In a motion sensor strapped to the lower leg, this base carries the electronics, keeps sweat out and anchors four strap ends that each pull up to 100 N; 2,000 are needed a year. In mm, with z outward from the skin, it lies on a back plate at z 4.2 inside a leaf-shaped cover, 230 × 65 clear, whose 1.5 sealing cord seats at z 9.7; 2 mm screws, with O-rings under their 5 mm heads, hold cover bosses, ending at z 7.6, at (−25.6,−100.1), (14.8,−71.1), (8,102.8), (−20.5,−65.9), (−26.3,8.6) and (22.6,2.8), and ten more hold the plate. The 38 wide straps, looped round 2 × 44 bars 8.4 inside the rim, leave at (−32.5,−29.6), (−22,59.8), (30.2,−32) and (30.5,50), heading 185°, 165°, 0° and 0°; inside go a 34 × 52 × 6 cell, boards at z 9.6, 13.9 and 15.1, a 5 GHz antenna at z 15, a 28.2 × 8.2 connector at (3.8,52.8), turned −9°, and at (−0.8,23.6) a reset switch, which a pin presses from the leg side through a 7 × 0.5 rubber disc.

Sweat and strap pull meet in this piece, so I keep them apart. The straps lie in channels open to the underside, under hoods, 1.3 mm thick over loop and bar, that keep them outside the sealed room. Each bar end bears 2.5 mm deep in a seat: 50 N / 5 mm² = 10 MPa, which glass-filled PBT carries.

It is injection moulded, and everything draws up or down, so a two-part tool makes it. A 1.3 mm tongue, up to z 8.7, squeezes the cord from 1.5 to 1 mm. The plate screws' pilot holes end blind, 4.5 mm deep, so they need no seal.

Base and cover may shrink differently over 230 mm. The two middle screw holes are round and locate the cover; the other four are slotted by 0.3 mm each way. Posts carry the boards, low ribs and a hood frame the cell, and the antenna's shelf is hollow underneath to avoid a thick lump.

The model, in CadQuery:

```python
"""Base."""

import math
import cadquery as cq

DRAFT = 2
CORE_DRAFT = 1  # bosses, ribs and holes
RIM = [(30.5, 50), (30.4, 20), (30.3, -10), (30.1, -35), (28.7, -55), (24.6, -70), (16, -83), (3, -97.4),
       (-11, -110.8), (-21, -114.9), (-30, -111.8), (-35.8, -104), (-37.1, -94), (-33.5, -83.5), (-28.2, -72.5), (-26.7, -63),
       (-28.7, -50), (-32.2, -33), (-34.8, -13), (-33, 10), (-28.2, 36), (-22.5, 58), (-17.2, 77), (-12.8, 90),
       (-6.2, 100), (5, 108.6), (15, 115.5), (21.5, 117.7), (27.3, 114.6), (30.2, 107), (30.5, 95), (30.5, 75)]
LOBE_FROM, LOBE_TO = -60, -95  # between these y the rim begins to roll inward
LOBE_ROLL, LOBE_RISE = 8.5, 21.5  # by so much over such a height
GLUE = 0.05  # margin for finding the floor's face
FIT = 0.2  # added to the port's length and width, and to the diameter of the membrane's collar
WINDOW_AT, WINDOW_TURN = (8.8, 65.4), -3
PAD_T = 2  # the pad between back plate and leg; squeezed to half, it still stands 0.4 proud of the plate's ridges
LIP_H = 0.6
LIP_Z = PAD_T - LIP_H
RIM_Z = LIP_Z + 0.4  # lower edge of the cover
PLATE_T = 2.2  # glass-filled, like the base: 100 N on one tab bends it to under 0.6 of its strength
BASE_Z = PAD_T + PLATE_T
FLOOR_T = 1.5
FLOOR_Z = BASE_Z + FLOOR_T
PLAY = 0.25  # a side, round base, plate and pad
END_PLAY = 0.3  # and this much more at each tip, for the scatter and the unlike shrinkage of the long mouldings
RIM_W = 1.3  # the cover's rim, where it laps base and back plate
TONGUE_W, TONGUE_H = 1.3, 4.5
TONGUE_Z = BASE_Z + TONGUE_H
CORD_FITTED = 1
LEDGE_Z = TONGUE_Z + CORD_FITTED  # floor of the groove; also the top of the upright rim
LEDGE_RISE = LEDGE_Z - RIM_Z
UNDER_ROOF = LEDGE_Z + 5
WELLS = [(-25.6, -100.1), (14.8, -71.1), (8, 102.8), (-20.5, -65.9), (-26.3, 8.6), (22.6, 2.8)]
HOUSING_SCREW_D = 2
COLLAR_D = 5
HEAD_H = 1.6
HEAD_PLAY = 0.15  # a side, round head and shank
SEAT_D, SEAT_Z = 8, BASE_Z + HEAD_H + 0.1  # each head lies wholly in a seat of the base
O_RING_CORD = 0.8
GLAND_D, GLAND_Z = 4.2, SEAT_Z + 0.75 * O_RING_CORD  # the head stops on the seat round it, with the ring squeezed by a quarter
BOSS_Z = GLAND_Z + 1.1  # where the cover's bosses stand on the seats
ROUND_WELLS = 2  # the last, in the middle, locate the cover; the others are slotted along y
PLATE_SCREWS = [(-26.8, -106.9), (-21.9, -58.8), (20.9, -60.9), (-29.1, 0.2), (23.4, -4.3),
                (-25.3, 26.8), (23.7, 17.5), (-9.3, 85.4), (25.4, 80.6), (20.6, 111.7)]
SCREW_D = 2
PILOT = 0.8  # share of a thread-forming screw's diameter
BLIND, BLIND_END = 4.5, 0.9  # depth of the base's pilot holes and the skin that closes them
STUB_D = 4.4  # on the base, for the plate screws' thread
ROOT_R = 0.5  # of posts and ribs
BOSS = 2.2  # a post's diameter, in screw diameters
PORT_AT, PORT_TURN = (3.8, 52.8), -9
PORT_L, PORT_W = 28.5, 8.5  # takes a five-pin magnetic lead, 2.5 mm pitch
PINHOLE_V = -29.6
MEMBRANE_D, MEMBRANE_T, MEMBRANE_FREE = 7, 0.5, 3.5  # the pin presses the reset switch through this rubber disc, on a collar of the base
CELL_X, CELL_Y = 0.5, -43.5  # middle of its far end
CELL_W = 34
CELL_L = 52
CELL_T = 6
CUSHION_T = 1
SWELL = 1.2  # free over the cushion: tape, tolerance and a tenth of swelling take 0.95
RIB_T, RIB_H, CELL_ROOM = 1.2, 3, 0.6
MAIN_AT = (CELL_X, -16)
MAIN_Z = FLOOR_Z + CELL_T + CUSHION_T + SWELL
MAIN_HOLES = [(u, v) for u in (-13.5, 13.5) for v in (-31.5, 31.5)]
CONTACT_Z = BASE_Z + BLIND + BLIND_END
CONTACT_HOLES = [(0, -20), (0, 21)]
SWITCH_H = 1.6
MEMBRANE_Z = CONTACT_Z - SWITCH_H - 0.1 - MEMBRANE_T
LED_Z = LEDGE_Z + 5.4
LED_HOLES = [(-7.5, 18.5), (7, -25)]
ANTENNA_AT = (-5.5, -71.5)
ANTENNA_TURN = 28
ANTENNA_L = 26
ANTENNA_W = 10
ANTENNA_Z = 15  # on a shelf under the roof: over a quarter wave from the skin, and 10 from the main board
WEB_W = 38
WEB_T = 1
LAYER = WEB_T + 0.04  # from one layer to the next
SLOT_W = WEB_W + 1
THREAD_PROUD = 0.15
LOW = THREAD_PROUD + WEB_T / 2  # a layer that lies on its stitches
TAIL_Z = BASE_Z + LOW  # both ends of a tab are folded under it and sewn
TAB_Z = TAIL_Z + LAYER
OVER_Z = TAB_Z + LAYER  # a ring tab has a third layer: the ring's end runs back between the other two, as far as the bar
BAR_IN = 8.4
BAR_D = 2
BAR_L = 44
BAR_PLAY = 0.1
BAR_LOOP = (BAR_D + BAR_PLAY + WEB_T) / 2
BAR_Z = TAIL_Z + BAR_LOOP
CHANNEL_Z = [z + LOW + 0.1 for z in (OVER_Z, OVER_Z, TAB_Z, TAB_Z)]  # roof of each tab's way out
HOOD_T, HOOD_RAMP = 1.3, 45  # the base's wall over loop and bar
RING_TABS = [(-32.5, -29.6, 185), (-22, 59.8, 165)]  # x, y on the rim, direction: calf, shin
SOCKET_TABS = [(30.2, -32, 0), (30.5, 50, 0)]


def slope(degrees):
    return math.tan(math.radians(degrees))


def ease(share):
    share = min(max(share, 0), 1)
    return share ** 2 * (3 - 2 * share)


def spot(x, y, turn=0):
    return cq.Location((x, y, 0), (0, 0, 1), turn)


def points(place, spots):
    """Plan positions in the pod of spots that are given in a turned frame."""
    return [(place * spot(u, v)).toTuple()[0][:2] for u, v in spots]


def group(shapes):
    """Several shapes on one workplane."""
    return cq.Workplane("XY").newObject(shapes)


RIM_LINE = cq.Edge.makeSpline([cq.Vector(x, y, 0) for x, y in RIM], periodic=True)
PORT = spot(*PORT_AT, PORT_TURN)
WINDOW = spot(*WINDOW_AT, WINDOW_TURN)
MAIN = spot(*MAIN_AT)
TABS = [spot(*tab) for tab in RING_TABS + SOCKET_TABS]
ANTENNA = spot(*ANTENNA_AT, ANTENNA_TURN)
PINHOLE, = points(PORT, [(0, PINHOLE_V)])


def outline(inset, z, rise=0.0, short=0.0):
    """The rim's outline at height z, moved in by inset and by short more at each tip; at the lobe it rolls in further, for that rise above the rim."""
    count, spots = 104, []
    tip = max(y for _, y in RIM)
    for k in range(count):
        p = RIM_LINE.positionAt(k / count)
        roll = LOBE_ROLL * ease((p.y - LOBE_FROM) / (LOBE_TO - LOBE_FROM)) * ease(rise / LOBE_RISE) ** 2
        inward = RIM_LINE.tangentAt(k / count).cross(cq.Vector(0, 0, 1))
        spots.append(cq.Vector(p.x, p.y * (1 - short / tip), z) + inward * (inset + slope(DRAFT) * rise + roll))
    return cq.Edge.makeSpline(spots, periodic=True, parameters=list(range(count + 1)))


def slab(inset, z0, z1, short=0.0):
    """A layer of the outline at the ledge, inset at z0 and drafted toward z1; its side is in eight lengths."""
    wires = []
    for z in (z0, z1):
        edge = outline(inset + abs(z - z0) * slope(DRAFT), z, LEDGE_RISE, short)
        cuts = [edge.paramAt(k / 8) for k in range(9)]
        wires.append(cq.Wire.assembleEdges([edge.trim(a, b) for a, b in zip(cuts, cuts[1:])]))
    return cq.Solid.makeLoft(wires, True)


def facing_rim(x, y):
    """A place whose x points to the nearest part of the rim."""
    def distance(share):
        return (RIM_LINE.positionAt(share % 1) - cq.Vector(x, y, 0)).Length

    step = 1 / 400
    share = min((k * step for k in range(400)), key=distance)
    while step > 1e-8:
        share = min((share - step, share, share + step), key=distance)
        step /= 2
    near = RIM_LINE.positionAt(share % 1)
    return spot(x, y, math.degrees(math.atan2(near.y - y, near.x - x)))


def post(x, y, z0, z1, d, draft=CORE_DRAFT):
    """A round boss or core pin, d across at z0 and drafted toward z1; a negative draft widens it."""
    height = abs(z1 - z0)
    return cq.Solid.makeCone(d / 2, d / 2 - height * slope(draft), height,
                             cq.Vector(x, y, z0), cq.Vector(0, 0, math.copysign(1, z1 - z0)))


def oval(place, length, width, z0, z1, draft=CORE_DRAFT):
    """A round-ended prism along the place's y, drafted from z0 toward z1."""
    prism = cq.Workplane("XY", origin=(0, 0, z0)).slot2D(length, width, 90).extrude(z1 - z0, taper=draft)
    return prism.val().moved(place)


def block(place, length, width, z0, z1, draft=CORE_DRAFT):
    """A square prism, length along the place's x, drafted from z0 up to z1."""
    prism = cq.Workplane("XY", origin=(0, 0, z0)).rect(length, width).extrude(z1 - z0, taper=draft)
    return prism.val().moved(place)


def vault(radius, width, roof=None):
    """A drafted arch over a strap bar, in its tab's frame; with a roof, it ramps down to that and runs out through the rim."""
    lean, out = 3, 3

    def on(degrees):
        turn = math.radians(degrees)
        return (-BAR_IN + radius * math.cos(turn), BAR_Z + radius * math.sin(turn))

    def down(start, z, degrees):
        return (start[0] + (start[1] - z) * slope(degrees), z)

    back, front = on(180 - lean), on(90 - HOOD_RAMP if roof else lean)
    ahead = [down(front, roof, 90 - HOOD_RAMP), (out, roof), (out + 0.2, BASE_Z)] if roof else [down(front, BASE_Z, lean)]
    return (
        cq.Workplane("XZ")
        .moveTo(*back)
        .threePointArc(on(90), front)
        .polyline([*ahead, down(back, BASE_Z, -lean)], includeCurrent=True)
        .close()
        .extrude(width, both=True)
        .intersect(group([block(spot(0, 0), 4 * BAR_IN, width, BASE_Z, UNDER_ROOF)]))
    )


def tunnel(wall, top):
    """The channel for a tab's loop and the ends of its bar, or the hood that stands by a wall round them."""
    loop = vault(BAR_LOOP + WEB_T / 2 + PLAY + wall, SLOT_W + 2 * wall, top)
    return loop.union(vault(BAR_D / 2 + BAR_PLAY + wall, BAR_L + 2 * (PLAY + wall))).val()


def shelf(wall):
    """The antenna's shelf, or the hollow that a wall leaves under it."""
    height = ANTENNA_Z - wall - BASE_Z
    spread = height * slope(DRAFT)  # a side, at the foot
    foot = (
        cq.Sketch()
        .rect(ANTENNA_L + 0.6 - 2 * wall + 2 * spread, ANTENNA_W + 0.6 - 2 * wall + 2 * spread)
        .vertices()
        .fillet(2 - wall + spread)
    )
    stand = cq.Workplane("XY", origin=(0, 0, BASE_Z)).placeSketch(foot).extrude(height, taper=DRAFT)
    return stand.val().moved(ANTENNA)


def base_rim_parts():
    """What stands against the base's tongue: the hoods over the tabs' loops, and the screws' seats and stubs with their webs"""
    stub_z = BASE_Z + BLIND - 1
    hoods = [tunnel(HOOD_T, min(z + HOOD_T, TONGUE_Z)).moved(tab) for tab, z in zip(TABS, CHANNEL_Z)]
    seats = [post(x, y, BOSS_Z, BASE_Z, SEAT_D, -DRAFT) for x, y in WELLS]
    stubs = [stub for x, y in PLATE_SCREWS for stub in (
        post(x, y, BASE_Z, stub_z, STUB_D, DRAFT),
        post(x, y, stub_z, BASE_Z + BLIND + BLIND_END, STUB_D - 0.4, 18))]
    webs = [block(facing_rim(x, y) * spot(7, 0), 12, 2, BASE_Z, BOSS_Z - 0.3) for x, y in WELLS + PLATE_SCREWS]
    return (
        group(hoods)
        .combine()
        .union(group(seats))
        .union(group(stubs))
        .union(group(webs))
        .intersect(group([slab(RIM_W + PLAY + TONGUE_W / 2, FLOOR_Z - 0.5, UNDER_ROOF, END_PLAY)]))
    )


def base_top():
    """The base before its underside is cored: a tray with posts, shelf and the ribs of the cell's pocket, whose right side is a hood"""
    edge, rib_z = RIM_W + PLAY, FLOOR_Z + RIB_H
    posts = [(p, top) for place, holes, top in ((MAIN, MAIN_HOLES, MAIN_Z), (PORT, CONTACT_HOLES, CONTACT_Z), (WINDOW, LED_HOLES, LED_Z)) for p in points(place, holes)]
    rounds = [cq.Wire.assembleEdges([outline(edge, z, rise, END_PLAY)])
              for z, rise in ((BASE_Z, BASE_Z - RIM_Z), (TONGUE_Z, LEDGE_RISE))]
    ribs = [
        block(spot(CELL_X - CELL_W / 2 - CELL_ROOM - RIB_T / 2, CELL_Y + CELL_L - 22), RIB_T, 34, FLOOR_Z, rib_z),
        block(spot(CELL_X, CELL_Y - CELL_ROOM - RIB_T / 2), 16, RIB_T, FLOOR_Z, rib_z),
        block(spot(CELL_X + 4, CELL_Y + CELL_L + CELL_ROOM + RIB_T / 2), 10, RIB_T, FLOOR_Z, rib_z),
    ]
    base = (
        group([cq.Solid.makeLoft(rounds, True)])
        .cut(group([slab(edge + TONGUE_W, TONGUE_Z, FLOOR_Z, END_PLAY)]))
        .union(group([post(x, y, top, FLOOR_Z, BOSS * SCREW_D, -CORE_DRAFT) for (x, y), top in posts]))
        .union(group([post(*PINHOLE, MEMBRANE_Z, FLOOR_Z, MEMBRANE_D + FIT, -DRAFT)]))
        .union(group([shelf(0)]))
        .union(group(ribs))
    )
    floor = base.faces("|Z").filter(lambda face: abs(face.Center().z - FLOOR_Z) < GLUE).val()
    base = base.newObject([e for root in floor.innerWires() for e in root.Edges()]).fillet(ROOT_R)
    pilots = [post(x, y, top, FLOOR_Z + 0.5 if top > CONTACT_Z else top - BLIND, PILOT * SCREW_D + 0.05, 0.6) for (x, y), top in posts]
    return base.union(base_rim_parts()).cut(group(pilots))


def well_core(x, y, slotted):
    """The recess for a housing screw's head, the round gland for its O-ring, and the hole for its shank."""
    steps = [(COLLAR_D + 2 * HEAD_PLAY + 0.1, BASE_Z, SEAT_Z), (HOUSING_SCREW_D + 2 * HEAD_PLAY, GLAND_Z, BOSS_Z)]
    recess, hole = [oval(spot(x, y), d + 2 * END_PLAY, d, z0, z1) if slotted else post(x, y, z0, z1, d) for d, z0, z1 in steps]
    return group([recess, post(x, y, SEAT_Z, GLAND_Z, GLAND_D), hole]).combine().val()


def base_cores():
    """What is taken from the base's underside: the tabs' channels with the seats for their bars, wells, blind pilots, pinhole and port"""
    return [*[tunnel(0, z).moved(tab) for tab, z in zip(TABS, CHANNEL_Z)], shelf(HOOD_T),
            *[well_core(x, y, k < len(WELLS) - ROUND_WELLS) for k, (x, y) in enumerate(WELLS)],
            *[post(x, y, BASE_Z, BASE_Z + BLIND, PILOT * SCREW_D + 0.1, 0.6) for x, y in PLATE_SCREWS],
            post(*PINHOLE, BASE_Z, MEMBRANE_Z, MEMBRANE_FREE),
            oval(PORT, PORT_L + FIT, PORT_W + FIT, BASE_Z, FLOOR_Z)]


result = base_top().cut(group(base_cores()))
```
